This part is the fixed core of a drone's lift motor. Heights are from the mount's face that it stands on, and everything is centred on the rotor axis. Four M5 screws come up from below on a 116 mm circle and end 12 mm up. A wound ring with a 100 mm bore is glued on from 19 to 37 mm up, with coils outside 55 mm radius that hang down to 14 mm. Two bearings, 32 mm outside and 9 mm wide, sit at 0 to 9 and 35 to 44 mm, and a plate held by three M3 screws on a 43 mm circle closes them in from below. The turning bell leaves 51 mm of height over the hub, but its nose, 22 mm across, reaches down to the upper bearing's inner ring. Loads are 440 N upward through the bearings and 27 N m of torque. The magnets run 0.6 mm from the ring. Cooling air must pass from below, and so must three 5 mm leads, which rise to the coils 61 mm from the axis. Make 4,000 a year.

With a 0.6 mm air gap, what matters is that the ring's seat and the bearings share one axis. Everything else but the threads can stay as cast. At 4,000 a year a die pays, so I use A380 and turn only the 99.94 mm seat, its shoulder, the 32 mm bore and the base.

Both bearings sit in one straight bore, which can be turned in a single pass. A lip at its top, with a 27 mm opening, stops the upper bearing and takes the 440 N. It clears the bell's nose by 2.5 mm all round.

A 3 mm floor and six ribs join the hub to the rim. Between the ribs, six 18 mm holes let through air. The leads pass outside the rim, between two lugs. Four lugs, 10 mm high, take the M5 screws and stay 4 mm under the coils; the screws' tips stand out of them by 2 mm, which leaves 2 mm. The torque puts only 27 / 0.058 / 4 = 116 N on each screw. The hub ends 47 mm up, 4 mm short of the bell.

The part in CadQuery (millimetres):

```python
"""Stator carrier. The mount's face, from which the brief counts heights, is at z = 40."""

import math
import cadquery as cq


def tan(degrees):
    return math.tan(math.radians(degrees))


def polar(radius, degrees):
    return radius * math.cos(math.radians(degrees)), radius * math.sin(math.radians(degrees))


def ring(radius, count, start=0):
    return [polar(radius, start + 360 * k / count) for k in range(count)]


MOTOR_BOLTS = ring(58, 4, 45)
STATOR_BORE = 100
STACK = (59, 77)
CARRIER_Z = 40
CARRIER_LUG = 10
HUB_TOP = 87
RETAINER_BORE = 27
BEARING = (15, 32, 9)
BEARING_TOP = 84
RETAINER_BOLTS = ring(21.5, 3, 0)


def spun(profile):
    """The solid of revolution about z of a profile of (radius, z)."""
    return cq.Workplane("XZ").polyline(profile).close().revolve(360, (0, 0, 0), (0, 1, 0))


def level(z, x=0):
    return cq.Workplane("XY", origin=(x, 0, z))


CARRIER_STOCK = 0.5


def carrier_casting():
    base, seat, hub = CARRIER_Z - CARRIER_STOCK, STATOR_BORE / 2, BEARING[1] / 2
    casting = spun([
        (hub - 0.4, base),
        (seat + 2.5, base),
        (seat + 2, STACK[0] + 0.4),
        (seat + 0.9, STACK[0] + 0.4),
        (seat + 0.4, STACK[1]),
        (seat - 2, STACK[1]),
        (seat - 3, CARRIER_Z + 3),
        (hub + 4, CARRIER_Z + 3),
        (hub + 2.8, HUB_TOP),
        (RETAINER_BORE / 2, HUB_TOP),
        (RETAINER_BORE / 2 + 0.2, BEARING_TOP - 0.4),
        (hub - 1.4, BEARING_TOP - 0.4),
    ])

    # ribs from the hub to the rim
    x0, x1, width = hub + 2, seat - 1.5, 3.2
    height = STACK[0] + 8 - CARRIER_Z
    by = height * tan(1.4)
    rib = (
        level(CARRIER_Z, (x0 + x1) / 2)
        .rect(x1 - x0, width)
        .workplane(offset=height)
        .rect(x1 - x0 - 2 * by, width - 2 * by)
        .loft(ruled=True)
    )
    for angle in range(0, 360, 60):
        casting = casting.union(rib.rotate((0, 0, 0), (0, 0, 1), angle))

    # ways for air
    casting = casting.cut(
        level(base).pushPoints(ring(35, 6, 30)).circle(9).extrude(CARRIER_Z + 4 - base, taper=-4)
    )

    # lugs for the motor bolts
    x0, x1, width = seat - 1, 58 + 5.5, 11
    height = CARRIER_Z + CARRIER_LUG - base
    by = height * tan(2)
    foot = cq.Sketch().rect(x1 - x0, width).vertices().fillet(2)
    top = cq.Sketch().rect(x1 - x0 - 2 * by, width - 2 * by).vertices().fillet(2 - by)
    lug = (
        level(base, (x0 + x1) / 2)
        .placeSketch(foot, top.moved(cq.Location(cq.Vector(0, 0, height))))
        .loft(ruled=True)
    )
    for angle in range(45, 360, 90):
        casting = casting.union(lug.rotate((0, 0, 0), (0, 0, 1), angle))

    # bosses for the retainer bolts
    return casting.union(
        level(CARRIER_Z).pushPoints(RETAINER_BOLTS).circle(3 + 12 * tan(2)).extrude(12, taper=2)
    )


carrier = carrier_casting().cut(level(CARRIER_Z - 2).circle(70).extrude(2))

# seat of the stator
carrier = carrier.cut(spun([
    (STATOR_BORE / 2 - 0.03, STACK[0]),
    (60, STACK[0]),
    (60, STACK[1] + 1),
    (STATOR_BORE / 2 - 1.53, STACK[1] + 1),
    (STATOR_BORE / 2 - 0.03, STACK[1] - 0.5),
]))

# bearing bore with a chamfered mouth
carrier = carrier.cut(spun([
    (0, CARRIER_Z),
    (BEARING[1] / 2 + 0.5, CARRIER_Z),
    (BEARING[1] / 2, CARRIER_Z + 0.5),
    (BEARING[1] / 2, BEARING_TOP),
    (0, BEARING_TOP),
]))

# M5 threads through the lugs
carrier = carrier.cut(
    level(CARRIER_Z).pushPoints(MOTOR_BOLTS).circle(2.5).extrude(CARRIER_LUG + 1.6)
)

# M3 threads, 7 deep in 2.5 holes 9 deep
retainer_thread = spun([
    (0, CARRIER_Z),
    (1.5, CARRIER_Z),
    (1.5, CARRIER_Z + 7),
    (1.25, CARRIER_Z + 7),
    (1.25, CARRIER_Z + 9),
    (0, CARRIER_Z + 9 + 1.25 / tan(118 / 2)),
])
for x, y in RETAINER_BOLTS:
    carrier = carrier.cut(retainer_thread.translate((x, y, 0)))

result = carrier
```
